The face of our dancing spider needs its fangs: one piece, two rounded lobes that taper downward, matt off-white like the head above. Only one is wanted.

Measure from the middle of the hips, in mm, with y toward the tail and z up. The head ends in a flat face at z = 12.5. Two humps on it, together 28 wide and reaching from about y = -31 to -41.4, must flow into your lobes without a step. Two steel dowels, 2 across and 6 long, stand half in the head at x = ±6.5, y = -35.5.

The right front leg passes close by: at z = 5 its near side runs from x = -15.3 at y = -35 to x = -17.6 at y = -40. The piece carries nothing but an occasional child's finger. Indoor use.

This is a free-form piece with one flat face and almost no load, so it is printed in PLA and painted. It stands on the joint face with its tips up. That face comes out flat for gluing, and the visible lobes need no support under them.

The lobes and the head's humps are one continuous surface cut at z = 12.5, so the outlines agree at the seam. Below the cut the piece is 23.5 mm tall and 31.4 mm wide. Its widest point lies 15.7 mm from the middle at y = -38.7, where the leg's side is 17 mm out. The two lobes join at the middle, which keeps them one piece to align.

Two blind holes, 2.3 mm across and 3.2 deep, take the dowels' lower halves. They leave room for glue and for the scatter between two prints.

CAD program (CadQuery, mm):

```python
"""Fangs."""

import math
import cadquery as cq

RIM = 12.5
JAW_ROWS = [(0, -3.5, 10, 15.9, -40.6, -32.6), (1.3, -3.9, 9, 16.2, -41.2, -32.6), (2.3, -5.6, 7, 16.8, -42.1, -32.6), (4.2, -9.6, 5, 17.9, -43.5, -32.6), (6.8, -11, 4.5, 18.7, -44.3, -32.3), (9.5, -10.2, 4.5, 18.2, -44.2, -32.7), (12, -7, 4.5, 16.5, -43.4, -33.8), (14.3, -2.2, 4.5, 12.2, -41.8, -35.6), (15.4, 1.8, 4.5, 7.8, -40.1, -37.4), (15.7, 4, 4.5, 5, -39, -38.5)]
JAW_SWEEP = 0.03  # above their fullest height the lobes curve back into the face
DOWEL_LENGTH = 6
DOWEL_HOLE = 2.3
DOWEL_AT = (6.5, -35.5)


def sin(degrees):
    return math.sin(math.radians(degrees))


def cos(degrees):
    return math.cos(math.radians(degrees))


def eased(rows, count):
    """Rows at even steps, on curves that pass through the given ones without overshoot."""
    steps = [math.hypot(b[0] - a[0], max(abs(v - u) for u, v in zip(a[1:], b[1:]))) for a, b in zip(rows, rows[1:])]
    rates = [[(v - u) / h for u, v in zip(a, b)] for a, b, h in zip(rows, rows[1:], steps)]
    slopes = [rates[0], *([2 * p * q / (p + q) if p * q > 0 else 0 for p, q in zip(a, b)] for a, b in zip(rates, rates[1:])), rates[-1]]
    starts, out = [sum(steps[:i]) for i in range(len(steps) + 1)], []
    for i in range(count):
        s = starts[-1] * i / (count - 1)
        k = max(j for j in range(len(steps)) if starts[j] <= s)
        t, h = (s - starts[k]) / steps[k], steps[k]
        out.append([(1 + 2 * t) * (1 - t) ** 2 * a + t * (1 - t) ** 2 * h * p + t * t * (3 - 2 * t) * b + t * t * (t - 1) * h * q for a, b, p, q in zip(rows[k], rows[k + 1], slopes[k], slopes[k + 1])])
    return out


def oval(half, below, above, count):
    """Points (u, v) round an oval. below, above: (reach, fullness); fullness 2 is an ellipse, 5 nearly square."""
    points = []
    for k in range(count):
        u, v = sin(360 * k / count), cos(360 * k / count)
        reach, n = above if v > 0 else below
        r = (abs(u) ** n + abs(v) ** n) ** (-1 / n)
        points.append((half * r * u, reach * r * v))
    return points


def section(points):
    """A smooth closed curve."""
    edge = cq.Edge.makeSpline([cq.Vector(*p) for p in points], periodic=True, parameters=list(range(len(points) + 1)))
    return cq.Wire.assembleEdges([edge])


def jaws():
    rows = [(-x, *rest) for x, *rest in JAW_ROWS[:0:-1]] + JAW_ROWS
    back_into_face = lambda z: JAW_SWEEP * max(z - JAW_ROWS[-1][2], 0) ** 2
    sections = [section([(x, (front + back) / 2 + u + back_into_face(mid + v), mid + v) for u, v in oval((back - front) / 2, (mid - bottom, 1.9), (top - mid, 2.4), 24)]) for x, bottom, mid, top, front, back in eased(rows, 45)]
    return cq.Workplane(obj=cq.Solid.makeLoft(sections))


lobes = jaws()
above_rim = cq.Workplane("XY", origin=(0, DOWEL_AT[1], RIM)).box(60, 60, 20, centered=(True, True, False))
dowel_holes = (
    cq.Workplane("XY", origin=(0, 0, RIM))
    .pushPoints([(side * DOWEL_AT[0], DOWEL_AT[1]) for side in (-1, 1)])
    .circle(DOWEL_HOLE / 2)
    .extrude(-(DOWEL_LENGTH / 2 + 0.2))
)
fangs = lobes.cut(above_rim).cut(dowel_holes)

result = fangs
```
